- Side arm of a cradle that carries a vehicle's sliding touch bumper. The cradle tips up by 36° over rising ground.
- Datum: the hinge pin's centre, on which the arm turns.
- Hinge: a polymer bush, 18 mm outside and 10 mm long, is pressed in.
- Floor: an 8 mm aluminium plate, its top 23 mm below the datum, from 120 mm ahead to 151 mm behind.
- Gas spring: a ball stud, M8 × 10 mm, enters the outer face 42 mm ahead and 284 mm up. Its ball stands 23 mm out and takes up to 150 N.
- A fixed cheek passes 1.5 mm from the inner face.
- A fixed foot plate stands 155 mm behind the datum, up to 298 mm high.
- A fixed level brace, 6 mm thick, crosses the arm's plane from 56 to 155 mm behind the datum, its underside 14 mm above it.
- Mud, rain. 200 a year.

Because the spring's upper end rides on the cradle, the bumper's stroke stays the same at any tilt. The arm has to reach 284 mm up for that.

The spring's load is light. With the ball 28 mm off the plate's middle, 150 N bends the 31 mm neck by about 8 MPa. Thread and bush decide the thickness: in 10 mm of plate the M8 stud gets its full length and ends flush, which matters with a cheek 1.5 mm away. I laser-cut it from 5052 aluminium, tap and ream the holes, and weld it to the floor along 231 mm, on the outside only: a bead inside would meet the cheek.

The foot plate decides the top. At 36° a sharp rear corner would swing 155.3 mm back and touch it. Rounded to 14 mm, it passes with about 3 mm to spare. Below, the arm widens toward the hinge and runs out low along the floor, 13 mm under the brace. At 36° its rear edge stops 14 mm short of the brace.

The model, in CadQuery:

```python
"""Cradle arm, drawn flat in the vehicle's coordinates: x toward the rear, y up. The hinge pin, the brief's datum, is at FLOAT_AT."""

import cadquery as cq

WALL = 6
FLOOR_Z = 225
SOLE_Z = FLOOR_Z + WALL
SHAFT_SPAN = (-1625, -1049)
GUIDE_YS = (-1244, -1085)
FLOAT_AT = (-1165, 262)
FLOAT_BUSH = 18
CRADLE_T = 10
STRUT_TOP = (-1207, 546)


def plate(thickness, *corners):
    """A plate through corners (x, y) or (x, y, radius)."""
    body = cq.Workplane("XY").polyline([c[:2] for c in corners]).close().extrude(thickness)
    for x, y, r in (c for c in corners if len(c) == 3):
        body = body.edges(cq.selectors.NearestToPointSelector((x, y, thickness / 2))).fillet(r)
    return body


sole, tip, (y, z) = SOLE_Z + 8, GUIDE_YS[0] - 36, STRUT_TOP
arm = plate(
    CRADLE_T,
    (tip, sole),
    (SHAFT_SPAN[1], sole),
    (SHAFT_SPAN[1], sole + 12),
    (FLOAT_AT[0] + 27, sole + 29, 20),
    (y + 16, z + 16, 14),
    (y - 15, z + 16, 14),
    (y - 35, sole + 55, 40),
    (tip, sole + 16),
)
arm = (
    arm.faces(">Z")
    .workplane(origin=(0, 0, CRADLE_T))
    .pushPoints([FLOAT_AT])
    .hole(FLOAT_BUSH)
    .pushPoints([STRUT_TOP])
    .hole(8)
)

result = arm
```
